Six leads, two of them bundles, leave a fixed axle sideways, close under a turning cover. This guard keeps them off it. Heights are from the stator hub's end face, upward to the bearing.

- Axle collar: 25 mm diameter, from 0 to 15. The hub's face closes it below, the bearing's standing inner ring above.
- Wires leave through a grommet on one side of the collar. Its flange is 11 mm wide, stands out 1 mm and spans almost the collar's height. The wires' tops are at 7.0.
- Turning parts: a boss 50 mm across from 9.5 upward, and circlip lugs reaching in to 16.3 mm from the axis above 13.
- A fixed sleeve of 54 mm bore surrounds everything.
- Slides on along the axle, after the wires are in.
- Up to 100 °C, dry; 10,000 a year.

The wires end at 7.0 and the turning boss begins at 9.5, so a thin flange has to fit between. It is 1.2 mm thick, from 7.2 to 8.4, which leaves 1.1 mm to the boss. At 52 mm across it covers the boss's whole end.

A sleeve on the collar holds the flange at that height. It is 14.8 mm long, so hub and bearing trap it with 0.2 mm of play and no fastener is needed. Its wall is about 1.1 mm, well inside the circlip's lugs.

The sleeve is open along its full length by a keyhole 11.4 mm wide. That lets the guard slide past the grommet, which then stops it turning. The flange stays closed outside the keyhole and holds the sleeve's shape.

Injection-moulded PA6-GF30 insulates and bears 100 °C. The mould parts under the flange, and 0.5° of draft both ways avoids slides.

CAD program (OpenSCAD, mm):

```openscad
// Lead guard. Here z = 0 is the flange's underside, 7.2 above the hub's end face; z points to the bearing.

$fn = 180;

OUTER_BEARING_Z = 15;
COLLAR_D = 25;
COLLAR_Z = 0;
WINDOW_W = 9;
GROMMET = [1, 8, 1];  // lines the window: wall, length, flange
GUARD_D = 52;
GUARD_T = 1.2;
GUARD_Z = 7.2;  // its flange's underside
GUARD_PLAY = 0.2;
MOULD_DRAFT = 0.5;
CORNER_R = 0.5;
eps = 0.01;

// How far a wall at that angle moves over that height.
function lean(height, angle) = height * tan(angle);

bore = COLLAR_D / 2 + GUARD_PLAY / 2;
outside = COLLAR_D / 2 + GUARD_T;
low = COLLAR_Z - GUARD_Z;
high = OUTER_BEARING_Z - GUARD_PLAY - GUARD_Z;
below = lean(-low, MOULD_DRAFT);
above = lean(high, MOULD_DRAFT);

module profile() {
    // rounds the inner corners, where the sleeve meets the flange
    offset(r = -CORNER_R) offset(delta = CORNER_R)
        polygon([
            [bore, 0],
            [bore + below, low + 0.3],
            [bore + below + 0.3, low],
            [outside - below, low],
            [outside, 0],
            [GUARD_D / 2, 0],
            [GUARD_D / 2, GUARD_T],
            [outside, GUARD_T],
            [outside - above, high],
            [bore + above, high]
        ]);
}

// passes over the grommet, which clocks it
module keyhole(grow = 0) {
    translate([COLLAR_D / 2, 0])
        offset(r = CORNER_R + grow)
            square([4 * GUARD_T - 2 * CORNER_R,
                    WINDOW_W + 2 * (GROMMET[2] + GUARD_PLAY) - 2 * CORNER_R], center = true);
}

// The keyhole drawn along z to that end, widening as it goes.
module tapered_keyhole(end) {
    hull() {
        linear_extrude(eps, center = true)
            keyhole();
        translate([0, 0, end])
            linear_extrude(eps, center = true)
                keyhole(lean(abs(end), MOULD_DRAFT));
    }
}

// sits on the collar between hub and bearing, and keeps the cores off the turning cover
module guard() {
    difference() {
        rotate_extrude() profile();
        for (end = [low, high])
            tapered_keyhole(end);
    }
}

guard();
```
